A camera in a robot's head nods up and down between two stub axles. The part wanted here carries the camera between them.

Origin: the middle of the tilt axis; y forward, z up.

- Axles: flat flanges, 28 mm across, that face each other 104 mm apart. Each has two M3 threads 10 mm above and below the axis. The flanges must end up parallel, or the bearings bind.
- Camera: 50 mm wide, 56 mm high, 84 mm long, 0.3 kg, with two M3 threads in its top at y ±15. Its middle must lie on the axis, for balance.
- A cable enters the camera's left side.
- Swing: ±30°, with up to 1.3 N m.
- A window stands 50 mm ahead of the axis.
- Dry, inside a closed head.
- 100 a year.

Balance fixes the layout: the camera hangs under a bridge whose lower face is 28 mm above the axis, and two legs come down to the axles. Folding this from 3 mm 5052-H32 takes two bends. A milled block would be mostly chips.

Folded legs are never quite parallel. They are therefore made 105 mm apart outside, and both faces are skimmed by 0.5 mm in one holding. That leaves 2.5 mm of metal and the 104 mm asked for.

The part is 44 mm deep, so its farthest corner swings at 38 mm from the axis and clears the window. Between leg and camera 24.5 mm stay free for the axle screws, which go in from inside, and for the cable. The legs end 18 mm below the axis, 8 mm past the lower screws, with 12 mm corner radii.

The model, in OpenSCAD:

```openscad
// Cradle. Both axle faces are skimmed in one holding after folding.

$fn = 96;

PLATE = 3;
CLEAR_M3 = 3.4;
CRADLE_X = 52;
AXLE_PCD = 20;
CAMERA = [50, 84, 56];
CAMERA_PITCH = 30;
CRADLE_SKIM = 0.5;
CRADLE_LEG = 18;
CRADLE_WIDTH = 44;
CRADLE_CORNER = 12;
BOTH = [-1, 1];
eps = 0.01;


// A hole down from the origin, through one plate.
module hole(d, depth) {
    translate([0, 0, -depth - eps])
        cylinder(d = d, h = depth + 2 * eps);
}

// The points of a quarter circle that begins at the angle start.
function quarter(x, y, r, start) = [
    for (i = [0 : $fn / 4])
        let (a = start + 360 / $fn * i)
            [x + r * cos(a), y + r * sin(a)]
];

// An upright shape from bottom to top, with its two upper corners rounded.
module arch(x, bottom, top, r) {
    polygon(concat(
        [[-x, bottom], [x, bottom]],
        quarter(x - r, top - r, r, 0),
        quarter(r - x, top - r, r, 90)
    ));
}

// The section of a sheet that is folded with an inside radius of one thickness.
module folded(x, top, leg, t) {
    difference() {
        arch(x, -leg, top, 2 * t);
        arch(x - t, -leg - 1, top - t, t);
    }
}

// A place that looks to the left (-1) or right (1).
module sideways(sx, x) {
    rotate([0, sx * 90, 0])
        translate([0, 0, x])
            children();
}

module cradle_blank() {
    x = CRADLE_X + CRADLE_SKIM;
    top = CAMERA[2] / 2 + PLATE;

    difference() {
        intersection() {
            rotate([90, 0, 0])
                linear_extrude(CRADLE_WIDTH + 2, center = true)
                    folded(x, top, CRADLE_LEG + 1, PLATE);

            // the width and the ends of the legs, with their corners rounded
            rotate([90, 0, 90])
                linear_extrude(2 * x + 2, center = true)
                    rotate(180)
                        arch(CRADLE_WIDTH / 2, -top - 1, CRADLE_LEG, CRADLE_CORNER);
        }

        // camera screws
        for (sy = BOTH)
            translate([0, sy * CAMERA_PITCH / 2, top])
                hole(CLEAR_M3, PLATE);

        // axle screws
        for (sx = BOTH, s = BOTH)
            sideways(sx, x)
                translate([s * AXLE_PCD / 2, 0, 0])
                    hole(CLEAR_M3, PLATE);
    }
}

module cradle() {
    difference() {
        cradle_blank();

        // skimmed axle faces
        for (sx = BOTH)
            translate([sx * (CRADLE_X + PLATE / 2), 0, -0.5])
                cube([PLATE, CAMERA[1], 2 * CRADLE_LEG + 1], center = true);
    }
}

cradle();
```
